A split spectacle rim is shut by two blocks and a screw, and this is the upper block; 200,000 a year. Take the upright screw axis as datum, with height zero at the middle of the rim's 0.3 mm split. The rim's outer face is 1.15 mm inward. A bent strip that carries the temple wraps the block: its inner faces lie 1.45 mm outward and 1.45 mm forward, with a 1.2 mm inside radius, and its top edge is 1.6 mm up. Rim and strip are nickel silver, and both are brazed to this block. The M1.4 × 0.3 screw comes from below, its head seated 1.8 mm down and its tip 1.4 mm up. The temple's twist, 147 N·mm about the vertical, arrives through the strip and must reach both ends of the rim.

The strip is joined to this block alone, so without a key the upper end of the rim would take most of the twist. The underside is therefore a 120° ridge running front to back, which seats in a matching groove in the lower block and passes twist across. It stands 0.66 mm below the split at the middle and meets the split's height at the rim's face.

The block is cut from drawn nickel silver profile, so its plan is one section along the screw: 2.6 × 2.9 mm, flat against the rim, with 1.2 mm radii on both outer corners, of which the front one fills the strip's bend. Its top is flush with the strip.

The ridge also lengthens the tapped hole. The screw engages over roughly 1.7 to 2 mm, about six turns.

CAD program (CadQuery, mm):

```python
"""Upper lock."""

from math import radians, tan
import cadquery as cq

LOCK_SCREW = (1.4, 0.3, 2, 0.5)
LOCK_R = 1.15
LOCK_UPPER = 1.6
LOCK_V = 120
LOCK_SCREW_L = 3.2
LOCK_FREE = 0.3  # between the lower half and the end piece: too wide for braze to run in
LOCK_OUT, LOCK_KEY = LOCK_R + LOCK_FREE, LOCK_R / tan(radians(LOCK_V / 2))
STRIP_R = 1.2


def lock_section(free):
    """About the screw. The flat at -X is brazed to the rim; the other sides stand back from the end piece by free."""
    return (
        cq.Sketch()
        .push([((LOCK_OUT - free - LOCK_R) / 2, 0)])
        .rect(LOCK_R + LOCK_OUT - free, 2 * (LOCK_OUT - free))
        .reset()
        .vertices(">X")
        .fillet(STRIP_R - free)
        .reset()
    )


section = lock_section(0)
height = LOCK_UPPER
hole = LOCK_SCREW[0]

reach = 2 * LOCK_R
profile = (
    cq.Workplane("XZ")
    .polyline([(-reach, LOCK_KEY), (0, -LOCK_KEY), (reach, LOCK_KEY), (reach, height), (-reach, height)])
    .close()
    .extrude(reach, both=True)
)
half = (
    cq.Workplane("XY")
    .placeSketch(section)
    .extrude(LOCK_SCREW_L, both=True)
    .intersect(profile)
    .faces(">Z")
    .workplane(origin=(0, 0, 0))
    .hole(hole)
)

result = half
```
